The nose and tail arms of a drone fold at a hinge. A part that slides on the arm must lock the open joint stiffly by hand, and leave no play.

Distances run outward along the arm from the hinge pin. The fixed half has a male thread M56 x 2 from 14 to 32 mm; the hinge's lugs end at 10 mm, and the moving half's tongue between them at 12 mm. The moving half is 53 mm in diameter up to 38 mm, narrows as a cone to 46 mm at 44 mm, and stays so to 78 mm. At 73 mm it carries a 1.5 mm O-ring on a 43.7 mm groove floor; squeeze it about 13 % so that vibration doesn't loosen the lock. Beyond lies a 40 mm tube, free to slide along.

A thumb grip is fixed underneath by two M4 screws, at 44 and 58 mm. The rotor lifts 250 N at 492 mm. Wet or gloved hands, fertiliser. 600 a year.

The arm bends the joint with 250 N x 0.492 m = 123 N m. A union nut round the whole joint takes that at the largest diameter, and its thread draws the two halves together with no play left.

It is turned from 6061-T6, 65 mm long, from 13 to 78 mm. First comes the M56 x 2 thread, then a relief of 56.6 mm for the threading tool, then a bore that follows the moving half with 0.3 mm of clearance, so that tightening closes it on the cone. At the O-ring the bore is 46.3 mm: the gap of 1.3 mm squeezes the 1.5 mm cord by 13 %.

The outside is 62 mm. At the relief this leaves a wall of 2.7 mm; even if the sleeve carried all the bending, 123 N m / 7,150 mm³ is 17 MPa. The outer end tapers to 51 mm. Eight shallow flutes give wet hands a hold, and the two M4 threads for the grip lie on the land between two of them.

These threads run through into the bore. Each time the sleeve is screwed off or on, the one at 58 mm passes over the O-ring, 15 mm from the locked position, and a sharp mouth would cut the ring that keeps the lock from loosening. So both holes have a countersink of 5 mm from inside, with its edge polished round. It sets the thread back 0.5 mm from the bore, and the squeezed ring springs out by only 0.2 mm.

The part in FreeCAD (millimetres):

```python
"""End sleeve."""

import math
import FreeCAD as App
import Part
from FreeCAD import Vector

LOCK_D = 56
MOUTH = 32
FLANGE_D = 53
BARREL_D = 46
CONE = (38, 44)
SOCKET_END = 78
SLEEVE_D, SLEEVE_FROM, SLEEVE_TAPER, SLEEVE_TIP_D, SLEEVE_PLAY = 62, 13, 64, 51, 0.3
FLUTES, FLUTE_D, FLUTE_DEPTH, FLUTE_FROM = 8, 12, 1.5, 37
GRIP_SCREWS = (44, 58)
GRIP_SINK = 5                                 # countersink in the bore, its edge polished round: the O-ring passes over it
X = Vector(1, 0, 0)
Z = Vector(0, 0, 1)


def sin(a): return math.sin(math.radians(a))


def cos(a): return math.cos(math.radians(a))


def polar(r, a): return (r * cos(a), r * sin(a))


def outline(points):
    """A closed face through the points, on the XY plane."""
    corners = [Vector(x, y, 0) for x, y in points]
    return Part.Face(Part.makePolygon(corners + corners[:1]))


def spin_x(profile): return outline(profile).revolve(Vector(0, 0, 0), X, 360)              # profile: (x, r)


SLEEVE_OUTSIDE = [(SLEEVE_FROM, SLEEVE_D / 2 - 1), (SLEEVE_FROM + 1, SLEEVE_D / 2), (SLEEVE_TAPER, SLEEVE_D / 2), (SOCKET_END, SLEEVE_TIP_D / 2)]
SLEEVE_RELIEF = (MOUTH - 1, MOUTH + 4, LOCK_D + 0.6)
CONE_SHIFT = SLEEVE_PLAY / 2 * (CONE[1] - CONE[0]) / ((FLANGE_D - BARREL_D) / 2)
SLEEVE_INSIDE = [(SLEEVE_RELIEF[1], (FLANGE_D + SLEEVE_PLAY) / 2), (CONE[0] - CONE_SHIFT, (FLANGE_D + SLEEVE_PLAY) / 2), (CONE[1] - CONE_SHIFT, (BARREL_D + SLEEVE_PLAY) / 2), (SOCKET_END, (BARREL_D + SLEEVE_PLAY) / 2)]
FLUTE_CENTRES = [polar(SLEEVE_D / 2 + FLUTE_D / 2 - FLUTE_DEPTH, 360 * (k + 0.5) / FLUTES) for k in range(FLUTES)]
grip = True

start, end, relief = SLEEVE_RELIEF
p = spin_x([*SLEEVE_OUTSIDE, *SLEEVE_INSIDE[::-1], (end, relief / 2), (start, relief / 2), (start, LOCK_D / 2), (SLEEVE_FROM, LOCK_D / 2)])
for y, z in FLUTE_CENTRES:
    p = p.cut(Part.makeCylinder(FLUTE_D / 2, SOCKET_END, Vector(FLUTE_FROM, y, z), X))
if grip:
    for x in GRIP_SCREWS:
        p = p.cut(Part.makeCylinder(4 / 2, SLEEVE_D / 2, Vector(x, 0, -SLEEVE_D / 2), Z))
        sink = Vector(x, 0, 1 - (BARREL_D + SLEEVE_PLAY + GRIP_SINK) / 2)
        p = p.cut(Part.makeCone(1, GRIP_SINK / 2 + 0.5, GRIP_SINK / 2 - 0.5, sink, Z))       # 90 degrees, from inside

result = p
Part.show(result)
```
